At the back of a 200 kg laden robot, a battery sits directly above a swivel caster. One part must carry both and pass their load to the cast chassis.

Positions in mm from the caster's swivel axis, x right, y forward:
- Chassis: four level pillars, 15.5 across at the top, tapped M6, at (58, 19), (−20, 58), (−59, −19) and (−157, 36).
- Caster, below: plate 68 × 58 × 5, four 6.6 holes at (±27, ±22), fixed from underneath.
- Battery, above: flat base 220 × 98 with ears to 252, M5 fixings at x 57 and −181, y 50 and −10; 4.6 kg.
- A charging bracket stands across the rear at y −40 and needs a prop at x −62 against the dock's push.

Load: 750 N up through the caster, 1.5 kN over floor joints. Floors are mopped wet. Needed: 300 a year.

The caster's axis lies almost on the line between two pillars 123 mm apart, so the plate works as a short beam. At 1.5 kN the moment is 1500 × 123 / 4 = 46 N m. Over the caster's 58 mm depth, 8 mm of plate gives 46 000 / 619 = 74 MPa, well below the yield of 6061-T6.

A flat laser-cut plate does the whole job. The battery rests on its top face, so the four pillar screws are countersunk flush. The caster and battery holes are tapped in the plate itself: there is no room for nuts between the two. The 8 mm also gives an M6 thread enough length while the screw's end stays below the battery.

A nose 20 mm wide runs back to the charging bracket and props it. A window 64 mm square is cut in the left half, away from the beam that carries the caster.

The model, in build123d:

```python
"""Battery plate. Carries the battery, and the rear caster below it.

The origin is the robot's centre, 62 to the left of the caster's swivel axis and 241 ahead of it; the plate's underside is on z = 0.
"""

from build123d import *

CHARGE_T = 12
CHARGE_Y = -296
CASTER_X = 62
CASTER_Y = 241
CASTER_SCREW = (27, 22)
BATTERY_Y = -221
BATTERY_SCREW = (119, 30)
PLATE_T = 8
PILLARS = [(120, -222), (42, -183), (3, -260), (-95, -205)]
TRAY_T = 3
CLEAR = {3: 3.4, 4: 4.5, 5: 5.5, 6: 6.6, 8: 9}
SINK = {3: 6.8, 4: 9, 6: 13.5, 8: 18}  # for ISO 10642 heads
SIDES = (1, -1)


def corners(dx, dy, about=(0, 0)):
    """The four corners of a rectangle, given by its half sizes."""
    return [(about[0] + sx * dx, about[1] + sy * dy) for sx in SIDES for sy in SIDES]


def level(points, z):
    return [(x, y, z) for x, y in points]


CASTER_AT = [(CASTER_X, -CASTER_Y), (-CASTER_X, CASTER_Y)]
CASTER_SCREWS = [corners(*CASTER_SCREW, place) for place in CASTER_AT]
BATTERY_SCREWS = corners(*BATTERY_SCREW, (0, BATTERY_Y))


def rounded(points):
    """A polygon from (x, y) or (x, y, corner radius)."""
    with BuildSketch() as outline:
        with BuildLine():
            Polyline([p[:2] for p in points], close=True)
        make_face()
        for x, y, radius in (p for p in points if len(p) == 3):
            fillet(outline.vertices().sort_by_distance((x, y, 0))[0], radius)
    return outline.sketch


def both_sides(half):
    """A symmetric list of corners from its right half."""
    return half + [(-p[0], *p[1:]) for p in reversed(half)]


def battery_plate_outline():
    with BuildSketch() as outline:
        add(rounded(both_sides([(10, CHARGE_Y + CHARGE_T + TRAY_T, 3), (18, -275, 3), (110, -275, 10), (130, -260, 10), (130, -172, 6)])))
        with Locations((-48, -222)):
            RectangleRounded(64, 64, 12, mode=Mode.SUBTRACT)
    return outline.sketch


with BuildPart() as part:
    extrude(battery_plate_outline(), PLATE_T, dir=(0, 0, 1))
    with Locations(level(PILLARS, PLATE_T)):
        CounterSinkHole(CLEAR[6] / 2, SINK[6] / 2, counter_sink_angle=90)
    with Locations(CASTER_SCREWS[0]):
        Hole(3)
    with Locations(BATTERY_SCREWS):
        Hole(2.5)

result = part.part
```
